This cap closes the front of a palm-sized camera quadcopter, holds its camera and takes the knock when the aircraft flies into something narrow, such as a table leg. Sizes are in mm on the body's axis, with y measured from the body's middle and forward negative.

- Two body halves close round it from above and below. Their end wall runs from y = −19.05 to −20, leaning 0.8° rearward away from the parting, with an opening of radius 10.0 and an outside radius of 11.6.
- At the parting, that wall has a recess on each side, 1.0 high, out to radius 10.85.
- The camera has an 8 x 8 base whose front face lies at y = −21.2. Its barrel, 6.2 across, reaches y = −25.3. It goes in from behind and must see out.
- A crash pushes the nose rearward with 28 N.
- It may not rattle or turn.
- 100,000 are needed a year.

Since the body closes round the cap, a grooved rim can hold it with no fasteners. It is injection moulded in ABS. Two slides form the groove, and a pin on the core forms the lens opening.

The groove is 1.25 mm wide for a 0.95 mm wall, and its floor has 0.15 mm of play. Small crush ribs take up that play and draw the ring against the body. Two keys, 1.05 mm high in 1.0 mm recesses, stop it turning.

In a crash the ring meets the leaning end wall near the parting first. Even on a quarter of its 80 mm², 28 N makes only 1.4 MPa. The bezel's rim stands at y = −25.4, 0.1 mm ahead of the barrel, so plastic meets the obstacle before the lens does.

Four stepped ribs centre the camera's base with 0.15 mm on each side and stop it at its front face. They are only 1.2 mm wide, so the base can still roll by 9° either way, and nothing in the cap keeps it from sliding out rearward. It must therefore be held level in a jig and glued to the ribs. The bezel also has two ears, 15 mm across.

The model, in CadQuery:

```python
"""Nose."""

import math
import cadquery as cq

WALL = 0.95
DRAFT = 0.8
PLAY = 0.15  # between moulded pieces, which stray by 0.1
HALF_LENGTH = 20
NOSE_R = 11.6
LIP = 1.6  # the end walls reach in this far, into the grooves of nose and tail
LEAD_IN, CRUSH = 0.3, 0.05  # chamfer where mouldings meet, and how far a crush rib is flattened
KEY_H, KEY_OUT = 1, 0.85  # two keys on the parting keep nose and tail level
FLANGE, GROOVE_BACK = 0.9, HALF_LENGTH - WALL - 2 * PLAY
DOME_R, DOME_Y, DOME_CURVE = 10.4, 21.3, 16
BEZEL_R, BEZEL_FOOT, BEZEL_Y, EYE_D = 5.1, 24.3, 25.4, 6.4
EAR_SPAN, EAR_W = 15, 1.5
CAMERA_W = 8
CAMERA_SEAT = 21.2
SLOPE = math.tan(math.radians(DRAFT))


def about_y(part, angle):
    return part.rotate((0, 0, 0), (0, 1, 0), angle)


def cap_rim(r, way):
    """From the inside of a cap round its flange and groove to its outer ring, as (radius, y); both edges of the groove are chamfered"""
    neck, front, back = r - LIP - PLAY, HALF_LENGTH, GROOVE_BACK
    points = [(neck - WALL, front + 0.5), (neck - WALL + 0.03, back - WALL), (neck + FLANGE - 0.2, back - WALL), (neck + FLANGE, back - WALL + 0.3),
              (neck + FLANGE, back - LEAD_IN), (neck + FLANGE - LEAD_IN, back), (neck, back), (neck, front), (r - 0.1 - LEAD_IN, front), (r - 0.1, front + LEAD_IN)]
    return [(radius, way * y) for radius, y in points]


def cap_grips(r, way):
    """Two keys across the groove, which the shells nip; four crush ribs on the neck, and two on the flange that draw the ring against the body"""
    neck, middle = r - LIP - PLAY, (HALF_LENGTH + GROOVE_BACK) / 2
    lip = HALF_LENGTH - WALL - SLOPE * (r - LIP)  # the inner face of the lip, where it leans in most
    key = cq.Workplane("XY").box(KEY_OUT + 0.4, WALL + 0.5, KEY_H + CRUSH).translate((neck + KEY_OUT / 2 - 0.2, way * middle, 0))
    ridge = (
        cq.Workplane("XZ", origin=(0, way * middle, 0))
        .polyline([(0.6, neck - 0.2), (0.15, neck + PLAY + CRUSH), (-0.15, neck + PLAY + CRUSH), (-0.6, neck - 0.2)])
        .close()
        .extrude((WALL + 0.5) / 2, both=True)
    )
    ramp = [(GROOVE_BACK - 0.4, neck - 0.1), (lip + CRUSH, neck - 0.1), (lip + CRUSH, neck + 0.4), (GROOVE_BACK - LEAD_IN, neck + FLANGE - 0.05), (GROOVE_BACK - 0.4, neck + FLANGE - 0.05)]
    wedge = cq.Workplane("YZ").polyline([(way * y, z) for y, z in ramp]).close().extrude(0.5, both=True)
    return [about_y(part, turn) for turn in (0, 180) for part in (key, wedge, about_y(ridge, 45), about_y(ridge, -45))]


rim = cap_rim(NOSE_R, -1)
inner = (BEZEL_R - WALL, -BEZEL_FOOT + 0.8)
outline = (
    cq.Workplane("XY")
    .polyline(rim)
    .threePointArc((NOSE_R - 0.45, -HALF_LENGTH - 0.75), (DOME_R + 0.1, -DOME_Y + 0.2))
    .lineTo(DOME_R, -DOME_Y)
    .radiusArc((BEZEL_R, -BEZEL_FOOT), DOME_CURVE)
    .lineTo(BEZEL_R - 0.05, -BEZEL_Y + 0.15)
    .lineTo(BEZEL_R - 0.2, -BEZEL_Y)
    .lineTo(EYE_D / 2, -BEZEL_Y)
    .lineTo(EYE_D / 2, -BEZEL_Y + 1)
    .lineTo(EYE_D / 2 + 0.3, -BEZEL_Y + 1.3)
    .lineTo(*inner)
    .radiusArc((rim[0][0], -DOME_Y + 0.1), -DOME_CURVE)
    .close()
    .val()
)
profile = cq.Sketch().face(outline).vertices(cq.selectors.NearestToPointSelector((BEZEL_R, -BEZEL_FOOT, 0))).fillet(0.4).reset()
nose = cq.Workplane("XY").placeSketch(profile).revolve(360, (0, 0, 0), (0, 1, 0))

# they follow the dome and end round
ear_zone = (
    cq.Workplane("XY")
    .polyline([(BEZEL_R - 0.4, -BEZEL_FOOT + 0.2), (BEZEL_R - 0.4, -BEZEL_Y + 0.1), (EAR_SPAN / 2 - 0.7, -BEZEL_Y + 0.6), (EAR_SPAN / 2 + 0.1, -BEZEL_Y + 1.3),
               (EAR_SPAN / 2 + 0.1, -BEZEL_FOOT + 1.4)])
    .close()
    .revolve(360, (0, 0, 0), (0, 1, 0))
)
ears = cq.Workplane("XZ", origin=(0, -DOME_Y, 0)).slot2D(EAR_SPAN, EAR_W).extrude(BEZEL_Y - DOME_Y).intersect(ear_zone)
nose = nose.union(ears)

# four stepped ribs seat the camera
side = CAMERA_W / 2 + PLAY
seat = (
    cq.Workplane("XY")
    .polyline([(EYE_D / 2 + 0.3, -BEZEL_Y + 1), (side + 1.4, -BEZEL_FOOT + 0.6), (side + 1.3, -CAMERA_SEAT + 1.2), (side + 0.3, -CAMERA_SEAT + 1.2), (side, -CAMERA_SEAT + 0.8),
               (side, -CAMERA_SEAT), (EYE_D / 2 + 0.35, -CAMERA_SEAT)])
    .close()
    .extrude(0.6, both=True)
)
for k in range(4):
    nose = nose.union(about_y(seat, 90 * k))

for grip in cap_grips(NOSE_R, -1):
    nose = nose.union(grip)

result = nose
```
